- The glossy black front of a service robot's chest, with a depth camera behind it. Guests look straight at it.
- Datum: middle of the torso at shoulder height; x across, front is -y, z up.
- Fills an opening in the torso's shell with a smooth edge through (x, z) = (±117, 70), (±116, 45), (±111, 19), (±101, -41), (±91, -99), (±77, -126), (±49, -137), (0, -140) mm, flush with the shell's curved surface. That surface is 96 mm to the front at z = -93 and 78 mm at z = 8. Along the bottom, where it lies in front of y = -91, the shell is bevelled round the opening: its edge there runs only from y = -91 back to y = -88.
- At the top it ends at a rubber neck cover: in plan an ellipse of 186 × 136 mm, centred at y = 2. On the shoulders, beside the neck, it meets the back half of the torso's shell at y = 0, with a seam of 0.3 mm, half of it on each side.
- Camera: 90 × 25 × 25 mm, looking forward from y = -81 at z = -116, with lugs for 2.9 mm screws at x = ±48. Its window is 104 × 30 × 2 mm with round ends.
- 50 a year.

Gloss black shows every ripple, and 50 a year won't pay for a polished mould. So the panel is sintered from PA12, sanded and painted gloss. It continues the torso's surface, is 3.5 mm thick, and stands 0.1 mm inside the shell's edge for the glue. Along the bottom that glue has nothing to hold: for about 60 mm to each side of the middle the panel's back lies in front of the shell's bevelled edge, at the middle by 2 mm (y = -93 against -91), and leaves an open slit. Before it is made, the panel needs a rim along its lower edge, 3 mm wide and back to y = -88.

The camera decides the lower part. Behind the window the panel is thickened back to y = -81, which gives the camera a flat face to sit on and its screws 7 mm of plastic. The two 2.3 mm screw holes are blind, so nothing breaks through to the front.

The window rests on a seat at y = -89, in a recess with 0.2 mm round it. The aperture behind is 84 × 20 mm, so a rim of 5 mm and more is left to glue the window to. Outside, the recess opens with a bevel that keeps its edge out of the camera's view.

The top is cut to the neck's ellipse, so the rubber cover meets a clean edge.

The part in CadQuery (millimetres):

```python
"""Chest panel."""

import math
import cadquery as cq

WALL = 2.5
SEAM = 0.15
PILOT_HOLE = {2.2: 1.7, 2.9: 2.3}  # for screws that form their thread in plastic
TORSO_ROWS = [(-319, -115, 115, -100, 86, 5.6, 0), (-294, -118.5, 118.5, -100, 88, 5, 0), (-243, -126, 126, -99, 92, 4.1, 0), (-193, -131, 131, -98, 97, 3.6, 0), (-143, -134, 134, -96.5, 101, 3.5, 0),
              (-93, -138, 138, -96, 104, 3.6, 0), (-30, -139.5, 139.5, -88, 105, 3.5, 0), (8, -142, 142, -78, 102, 3.3, 0), (30, -144, 144, -67, 86, 3, 0), (41, -143, 143, -60, 73, 2.8, 0),
              (46, -132, 132, -57, 67, 2.6, 0), (51, -114, 114, -54, 62, 2.3, 0), (60, -93, 93, -51, 57, 2.1, 0), (78, -71, 71, -43.5, 50, 2, 0), (92, -58, 58, -42, 47, 2, 0),
              (106, -49, 49, -41, 45, 2, 0), (128, -44, 44, -41, 43, 2, 0)]
COLLAR = (93, 68)  # half axes of the neck line
CHEST = [(117, 70), (116, 45), (111, 19), (101, -41), (91, -99), (77, -126), (49, -137), (0, -140)]
CHEST_CAMERA_Z = -116


def arch(half, grow=0):
    """The points of a smooth curve that is given by its right half, from the end to the middle."""
    sign = math.copysign(1, half[-1][1] - half[0][1])
    right = [(u + grow * bool(u), v + sign * grow * (k > 1)) for k, (u, v) in enumerate(half)]
    return right + [(-u, v) for u, v in right[-2::-1]]


def section(z, x0, x1, y0, n, mid):
    """The outline across Z at z: x0 to x1 wide at y = mid, and from there to y0. n: 2 an ellipse, 6 nearly square."""
    x, half, high = (x0 + x1) / 2, (x1 - x0) / 2, y0 - mid
    fine = []
    for k in range(401):
        t = k * math.pi / 400
        rise = abs(math.sin(t)) ** (2 / n) if 0 < k < 400 else 0
        fine.append((x + half * math.copysign(abs(math.cos(t)) ** (2 / n), math.cos(t)), mid + high * rise))
    run = [0]
    for a, b in zip(fine, fine[1:]):
        run.append(run[-1] + math.dist(a, b))
    spots = [fine[0]]
    for k in range(1, 12):
        s = run[-1] * k / 12
        i = sum(r <= s for r in run) - 1
        t = (s - run[i]) / (run[i + 1] - run[i])
        spots.append(tuple(a + (b - a) * t for a, b in zip(fine[i], fine[i + 1])))
    spots.append(fine[-1])
    ways = [cq.Vector(0, math.copysign(run[-1] / 12, way * high), 0) for way in (1, -1)]
    curve = cq.Edge.makeSpline([cq.Vector(*p, z) for p in spots], ways, parameters=list(range(13)), scale=False)
    return cq.Wire.assembleEdges([curve, cq.Edge.makeLine(cq.Vector(x0, mid, z), cq.Vector(x1, mid, z))])


def even(rows):
    """Rows at even steps, on curves that pass through the given ones and never overshoot them."""
    steps = [math.hypot(b[0] - a[0], max(abs(v - u) for u, v in zip(a[1:5], b[1:5]))) for a, b in zip(rows, rows[1:])]
    rates = [[(v - u) / h for u, v in zip(a, b)] for a, b, h in zip(rows, rows[1:], steps)]
    slopes = [rates[0], *([2 * p * q / (p + q) if p * q > 0 else 0 for p, q in zip(a, b)] for a, b in zip(rates, rates[1:])), rates[-1]]
    out, count = [], min(max(round(sum(steps) / 12), 20), 48)
    for i in range(count):
        s, k = i * sum(steps) / (count - 1), 0
        while k < len(steps) - 1 and s > steps[k]:
            s, k = s - steps[k], k + 1
        t, h = s / steps[k], steps[k]
        out.append([(1 + 2 * t) * (1 - t) ** 2 * a + t * (1 - t) ** 2 * h * p + t * t * (3 - 2 * t) * b + t * t * (t - 1) * h * q
                    for a, b, p, q in zip(rows[k], rows[k + 1], slopes[k], slopes[k + 1])])
    return out


def inset(rows, wall):
    """The rows of the surface that lies a wall further in."""
    out = []
    for k, r in enumerate(rows):
        a, b = rows[max(k - 1, 0)], rows[min(k + 1, len(rows) - 1)]
        leans = [math.atan((b[i] - a[i]) / (b[0] - a[0]) * (-1 if i % 2 else 1)) for i in range(1, 5)]
        steepest = max(leans, key=abs)
        shift = wall * math.sin(steepest)
        across = [(wall - shift * math.sin(lean)) / math.cos(lean) for lean in leans]
        out.append((r[0] + shift, *(r[i + 1] + across[i] * (-1 if i % 2 else 1) for i in range(4)), *r[5:]))
    return out


def torso_body(wall=0):
    """The half of the torso before its widest line. With a wall it is the room inside, open at both ends."""
    rows = list(TORSO_ROWS)
    if wall:
        rows = inset(rows, wall)
        rows[0] = (rows[0][0] - 1.5 * wall, *rows[0][1:])
        rows[-1] = (rows[-1][0] + 1.5 * wall, *rows[-1][1:])
    part = 1 if wall else -SEAM
    wires = [section(z, x0, x1, y0, n, mid + part) for z, x0, x1, y0, y1, n, mid in even(rows)]
    return cq.Workplane(obj=cq.Solid.makeLoft(wires))


def camera_slot(width, height, a, b):
    """A slot around the camera's axis, from y = a forward to y = b."""
    return cq.Workplane("XZ", origin=(0, a, CHEST_CAMERA_Z)).slot2D(width, height).extrude(a - b)


def camera_bay(part, face):
    """Cuts a depth camera's window recess, aperture and screw holes; the window's seat is at y = face."""
    screws = (
        cq.Workplane("XZ", origin=(0, face + 8, CHEST_CAMERA_Z))
        .pushPoints([(48, 0), (-48, 0)])
        .circle(PILOT_HOLE[2.9] / 2)
        .extrude(8 - 0.9)
    )
    return (
        part.cut(camera_slot(104.4, 30.4, face, face - 30))
        .cut(camera_slot(84, 20, face + 8, face))
        .cut(screws)
    )


CHEST_FACE = -89


def make_chest_panel():
    room = torso_body(WALL + 1).cut(camera_slot(116, 44, CHEST_FACE + 8, -110))
    outline = cq.Workplane("XZ", origin=(0, -120, 0)).spline(arch(CHEST, -0.1)).close().extrude(-130)
    neck_line = cq.Workplane("XY", origin=(0, 2, 5)).ellipse(*COLLAR).extrude(135)
    flare = (
        cq.Workplane("XZ", origin=(0, CHEST_FACE - 2, CHEST_CAMERA_Z))
        .slot2D(103, 29)
        .workplane(offset=6)
        .slot2D(114, 42)
        .loft(ruled=True)
    )
    part = torso_body().intersect(outline).cut(room).cut(neck_line).cut(flare)
    return camera_bay(part, CHEST_FACE)


result = make_chest_panel()
```
